We need one deck a year to close a robot's 216 mm long body and carry its equipment. Datum: centreline x, front edge y, underside z; mm.

- Tray pegs, 4 mm: (±28, 4), (±28, 209.5).
- Four side brackets, two screws each: x ±52, y 65, 88, 128, 151. Each bracket pulls 100 N sideways.
- Circuit board, 3 mm below: screws (±33, 69), (±33, 147).
- Turntable, 32 across: (0, 29), underside z 6; its servo comes up through the deck.
- Battery holders: screws (±27.5, 69), (±27.5, 116), base z 10.
- Panel feet: M3 screws (±49.5, 40), (±49.5, 120), base z 6.5; removed often.
- Gas sensor: screws (38, 32), (53, 32), base z 8.
- Antenna jack, 6.35 mm: (49.5, 77.5, 11), leaning out 45°.
- Microphone: screw (-25.5, 25), base z 5. Temperature sensor: screw (-47, 169), base z 5.
- Video transmitter, 22 x 30, taped on: middle (0, 88), base z 3.
- Cables pass down with their plugs at (-33.5, 58.5), (-8.5, 58.5), (33.5, 58.5), (-41, 137.5) and (-7, 176); the video cable at the front edge, between x -3.5 and 22.

Behind y 135, live parts need enclosing: two modules, 28 x 11 switch, 12 mm fuse, 8 mm socket. A separate lid closes them in from above: screws (±33.25, 169), underside z 20.5. Bearing housings start at x ±57. Dusty, dry.

One deck with this many seats at different heights suits a single PETG print. It lies on its underside with every pad upward; only the lintel over the switch opening needs support.

The floor is 3 mm thick. At 50 N a screw, the countersinks, 1.5 mm deep and 4.5 mm wide on average, see about 7 MPa. The front peg holes are 4.5 mm and locate the deck. The rear ones are slots 6 mm long, which leave 1 mm each way, so two long prints may differ in length.

The circuit board's screws would break through 3 mm, so 6 mm bosses on top give them 5.5 mm of hole. The panel's feet come off often, so their pads take threaded inserts. A ring of 32 mm outside and 26 mm bore stops 0.5 mm under the turntable and lets the servo through.

The live parts sit in a box that is part of the deck, with 1.75 mm walls and a 2.5 mm rear wall for switch, fuse and socket. The antenna's sloping seat stands on two cheeks, open between them for the jack's inner end and its cable.

The part in build123d (millimetres):

```python
"""Deck. The origin is on the centreline, 23 mm behind the front edge and 13 mm below the underside: y here is the brief's less 23, z the brief's plus 13."""

import math
from build123d import *

WHEELBASE = 170  # front to rear swivel axis
PAN_Y = 6
PLAY = 0.25  # round parts that drop in
M3_CLEAR = 3.4
PILOT_22, PILOT_30 = 1.75, 2.4  # for screws of 2.2 and of 2.9 or 3 that form their thread
SUNK_HEAD = 6  # countersunk 3 mm screws for plastics
INSERT_D, INSERT_L = 4, 4  # heat-set insert M3
BODY_X = 46  # middle of the body to the brackets
BRACKET_T = 12
BRACKET_H = 26
DECK_SCREWS_AT = (-42, -65)
FLOOR_T = 2.5
DECK_T = 3
RIM_Z = BRACKET_H / 2
DECK_Z = RIM_Z + DECK_T
NOSE_Y = -23
NOSE_X = 33
POST_X = 28
POST_L = 8
PEG_D = 4
PEG_HOLE, PEG_SLOT = PEG_D + 2 * PLAY, 6  # the deck's holes for the front pegs, and the length of its slots for the rear ones
TAIL_Y = WHEELBASE - NOSE_Y
DECK_X, DECK_Y = 56.5, 12
DECK_NOTCH = (-3.5, 22, -13)  # from x, to x, back to y
RING_D, RING_BORE, RING_H = 32, 26, 2.5
BOARD_HOLES = [(x, y) for x in (-33, 33) for y in (-39, 39)]
BOARD_BOSS = 6
GAS_X, GAS_Y, GAS_BOX, GAS_WALL = 45.5, -4, (22, 32, 5), 2
GAS_HOLES = [(-7.5, 13), (7.5, 13)]
MIC_AT = (-25.5, 2)
MODULE_PAD = 2
HOLDER_X = 27.5
HOLDER_Y = 69.5
HOLDER_Z = 23
HOLDER_FLOOR = 3
HOLDER_HOLES, PEDESTAL = (-23.5, 23.5), (18, 7)
CABLE_SLOTS = [(-33.5, 35.5, 10, 7), (-8.5, 35.5, 10, 7), (33.5, 35.5, 10, 7), (-41, 114.5, 6, 10), (-7, 153, 11, 11)]  # x, y, width, length; each passes its plug
PANEL = (110, 69, 2.5)
PANEL_Y = 57
FRAME_X = 42.5
FRAME_REACH = 11.5
FRAME_POST = 10
FOOT_Z = 19.5
FOOT_OUT = 9.5
FOOT_HOLE = (7, PANEL[1] / 2 + FOOT_OUT - 4)
AERIAL_AT, AERIAL_LEAN, AERIAL_PLATE = (49.5, 54.5, 24), 45, (14, 13, 2.5)
SMA_D, SMA_AF = 6.35, 8  # SMA, 1/4-36
BOX_X, BOX_Y, BOX_TOP, BOX_WALL, REAR_T = 37, 112, 33.5, 1.75, 2.5  # box on the rear deck for the live parts; a separate lid closes it
COVER_SCREW_Y = 146
REAR_Z = (DECK_Z + BOX_TOP) / 2
JACK_X = -25
FUSE_X = 25
FUSE_D = 12
SWITCH_CUT = (28, 11)
POWER = 2.8  # 1.5 mm2 silicone wire
CELL_LEADS, CELL_LEAD_Z = (-7.9, 4.5), HOLDER_Z + HOLDER_FLOOR + 1.5  # the leads of a cell's front and rear tag, outward from its axis; both leave through the holder's rear wall
SOLAR_LEAD_Z = 28
VIDEO, VIDEO_Y = (22, 30, 7), 65
CHARGER, CHARGER_AT = (18, 26, 5), (-24.5, 165)
GUARD, GUARD_Y = (48, 20, 3.5), 135
THERMO_AT = (-47, 146)
UP = (Align.CENTER, Align.CENTER, Align.MIN)


def block(x0, x1, y0, y1, z0, z1):
    return Solid.make_box(abs(x1 - x0), abs(y1 - y0), abs(z1 - z0), Plane((min(x0, x1), min(y0, y1), min(z0, z1))))


def rods(spots, d, z0, z1):
    return [Solid.make_cylinder(d / 2, abs(z1 - z0), Plane((x, y, min(z0, z1)))) for x, y in spots]


def cones(spots, d0, d1, z0, z1):
    return [Solid.make_cone(d0 / 2, d1 / 2, z1 - z0, Plane((x, y, z0))) for x, y in spots]


def hexagons(spots, af, z0, z1, turn=0):
    with BuildSketch(Plane.XY.offset(z0)) as outline:
        with Locations(*spots):
            RegularPolygon(af / 2, 6, major_radius=False, rotation=turn)
    return [Solid.extrude(face, (0, 0, z1 - z0)) for face in outline.sketch.faces()]


def both_ends(y):
    return y, WHEELBASE - y


DECK_SCREWS = [(s * (BODY_X + BRACKET_T / 2), y) for s in (-1, 1) for u in DECK_SCREWS_AT for y in both_ends(-u)]
FRONT_POSTS, REAR_POSTS = ([(s * POST_X, y) for s in (-1, 1)] for y in (NOSE_Y + POST_L / 2, TAIL_Y - FLOOR_T - POST_L / 2))
COVER_SCREWS = [(s * (BOX_X - BOX_WALL - 2), COVER_SCREW_Y) for s in (-1, 1)]
FOOT_SCREWS = [(s * (FRAME_X + FOOT_HOLE[0]), PANEL_Y + e * FOOT_HOLE[1]) for s in (-1, 1) for e in (-1, 1)]
HOLDER_SCREWS = [(s * HOLDER_X, HOLDER_Y + y) for s in (-1, 1) for y in HOLDER_HOLES]
BOARD_SCREWS = [(x, WHEELBASE / 2 + y) for x, y in BOARD_HOLES]
GAS_SCREWS = [(GAS_X + x, GAS_Y + y) for x, y in GAS_HOLES]
AERIAL = Pos(*AERIAL_AT) * Rot(0, AERIAL_LEAN, 0)


def box_inside(play):
    with BuildSketch() as outline:
        with Locations((0, (BOX_Y + BOX_WALL + TAIL_Y - REAR_T) / 2)):
            Rectangle(2 * (BOX_X - BOX_WALL - play), TAIL_Y - REAR_T - BOX_Y - BOX_WALL - 2 * play)
        with Locations(*COVER_SCREWS):
            Circle(BOARD_BOSS / 2 + play, mode=Mode.SUBTRACT)
    return outline.sketch.face()


with BuildPart() as deck:
    with BuildSketch(Plane.XY.offset(RIM_Z)):
        with Locations((0, WHEELBASE / 2)):
            RectangleRounded(2 * DECK_X, WHEELBASE - 2 * DECK_Y, 3)
            Rectangle(2 * NOSE_X, WHEELBASE - 2 * NOSE_Y)
        with Locations((NOSE_X, GAS_Y - GAS_BOX[1] / 2)):
            Rectangle(DECK_X - NOSE_X, GAS_BOX[1] + 10, align=Align.MIN)
        with Locations(((DECK_NOTCH[0] + DECK_NOTCH[1]) / 2, NOSE_Y)):  # the video harness drops into the nose here
            RectangleRounded(DECK_NOTCH[1] - DECK_NOTCH[0], 2 * (DECK_NOTCH[2] - NOSE_Y), 3, mode=Mode.SUBTRACT)
    extrude(amount=DECK_T)
    add(block(-BOX_X, BOX_X, BOX_Y, TAIL_Y, RIM_Z, BOX_TOP))  # box for protection board, charger, fuse, switch and socket
    extrude(Pos(0, 0, DECK_Z) * box_inside(0), amount=BOX_TOP - DECK_Z, dir=(0, 0, 1), mode=Mode.SUBTRACT)
    with BuildSketch(Plane.XZ.offset(-TAIL_Y)):
        with Locations((0, REAR_Z)):
            Rectangle(SWITCH_CUT[0] + PLAY, SWITCH_CUT[1] + PLAY)
        with Locations((JACK_X, REAR_Z)):
            Circle(4 + PLAY / 2)
        with Locations((FUSE_X, REAR_Z)):
            Circle((FUSE_D + PLAY) / 2)
    extrude(amount=REAR_T, mode=Mode.SUBTRACT)
    with BuildSketch(Plane.XZ.offset(-BOX_Y)):  # the leads of cells and panel fill their holes
        with Locations(*[(s * (HOLDER_X + x), CELL_LEAD_Z) for s in (-1, 1) for x in CELL_LEADS]):
            Circle(POWER / 2 + PLAY)
        with Locations((0, SOLAR_LEAD_Z)):
            SlotCenterToCenter(2, 2)
    extrude(amount=-BOX_WALL, mode=Mode.SUBTRACT)
    add(rods(COVER_SCREWS, PILOT_22, BOX_TOP - 6.5, BOX_TOP), mode=Mode.SUBTRACT)
    add(rods([(0, PAN_Y)], RING_D, DECK_Z, DECK_Z + RING_H))  # ring under the turntable
    add(rods([(0, PAN_Y)], RING_BORE, RIM_Z, DECK_Z + RING_H), mode=Mode.SUBTRACT)
    with BuildSketch(Plane.XY.offset(DECK_Z)):  # box under the gas sensor
        with Locations((GAS_X, GAS_Y)):
            Rectangle(*GAS_BOX[:2])
        with Locations((GAS_X, GAS_Y - 2)):
            Rectangle(GAS_BOX[0] - 2 * GAS_WALL, GAS_BOX[1] - 2 * GAS_WALL - 4, mode=Mode.SUBTRACT)
        with Locations((GAS_X - GAS_BOX[0] / 2, GAS_Y + 6)):
            Rectangle(3 * GAS_WALL, 6, mode=Mode.SUBTRACT)
    extrude(amount=GAS_BOX[2])
    with Locations(*[(x, y, DECK_Z) for x, y in HOLDER_SCREWS]):
        Box(*PEDESTAL, HOLDER_Z - DECK_Z, align=UP)
    for s in (-1, 1):  # pads under the frames' feet
        for e in (-1, 1):
            edge = PANEL_Y + e * PANEL[1] / 2
            add(block(s * FRAME_X, s * (FRAME_X + FRAME_REACH), edge + e * FOOT_OUT, edge - e * FRAME_POST, DECK_Z, FOOT_Z))
    with BuildSketch(Plane.XY.offset(DECK_Z)):  # rims that locate the taped modules
        for (w, l, _), at in ((VIDEO, (0, VIDEO_Y)), (CHARGER, CHARGER_AT), (GUARD, (0, GUARD_Y))):
            with Locations(at):
                Rectangle(w + 3, l + 3)
                Rectangle(w + 2 * PLAY, l + 2 * PLAY, mode=Mode.SUBTRACT)
    extrude(amount=0.75)
    add(rods(BOARD_SCREWS, BOARD_BOSS, DECK_Z, FOOT_Z))  # the main board's screws come from below
    add(rods(BOARD_SCREWS, PILOT_22, RIM_Z, FOOT_Z - 1), mode=Mode.SUBTRACT)
    with BuildSketch(Plane.XY.offset(RIM_Z)):
        for x, y, w, l in CABLE_SLOTS:
            with Locations((x, y)):
                RectangleRounded(w, l, 1)
    extrude(amount=DECK_T, mode=Mode.SUBTRACT)
    x, y, z = AERIAL_AT  # sloping seat for the aerial's socket, on two cheeks
    rise, wide, t = AERIAL_PLATE[0] / 2 * math.sqrt(0.5), AERIAL_PLATE[1], AERIAL_PLATE[2] * math.sqrt(2)
    with BuildSketch(Plane.XZ.offset(-y)):
        Polygon((x - rise, DECK_Z), (DECK_X, DECK_Z), (DECK_X, z - DECK_X + x), (x - rise, z + rise), align=None)
    extrude(amount=wide / 2, both=True)
    with BuildSketch(Plane.XZ.offset(-y)):
        Polygon((x - rise, DECK_Z), (x + z - t - DECK_Z, DECK_Z), (x - rise, z + rise - t), align=None)
    extrude(amount=wide / 2 - 1.75, both=True, mode=Mode.SUBTRACT)
    add([AERIAL * rods([(0, 0)], SMA_D + PLAY, -AERIAL_PLATE[2] - 1, 1)[0], AERIAL * hexagons([(0, 0)], SMA_AF + 2 * PLAY, -25, -AERIAL_PLATE[2])[0]], mode=Mode.SUBTRACT)
    add(rods(DECK_SCREWS, M3_CLEAR, RIM_Z, DECK_Z) + rods(FRONT_POSTS, PEG_HOLE, RIM_Z, DECK_Z), mode=Mode.SUBTRACT)
    with BuildSketch(Plane.XY.offset(RIM_Z)):  # the rear pegs hold the deck sideways only, so that deck and tray may differ in length
        with Locations(*REAR_POSTS):
            SlotOverall(PEG_SLOT, PEG_HOLE, rotation=90)
    extrude(amount=DECK_T, mode=Mode.SUBTRACT)
    add(cones(DECK_SCREWS, 3, SUNK_HEAD, DECK_Z - 1.5, DECK_Z), mode=Mode.SUBTRACT)
    add(rods(HOLDER_SCREWS, PILOT_30, RIM_Z, HOLDER_Z), mode=Mode.SUBTRACT)
    add(rods(FOOT_SCREWS, INSERT_D, FOOT_Z - INSERT_L - 1, FOOT_Z), mode=Mode.SUBTRACT)
    add(rods(GAS_SCREWS, PILOT_22, RIM_Z + 1.5, DECK_Z + GAS_BOX[2]), mode=Mode.SUBTRACT)
    with Locations((*MIC_AT, DECK_Z), (*THERMO_AT, DECK_Z)):
        Box(9, 14, MODULE_PAD, align=UP)
    add(rods([MIC_AT, THERMO_AT], PILOT_22, RIM_Z, DECK_Z + MODULE_PAD), mode=Mode.SUBTRACT)

result = deck.part
```
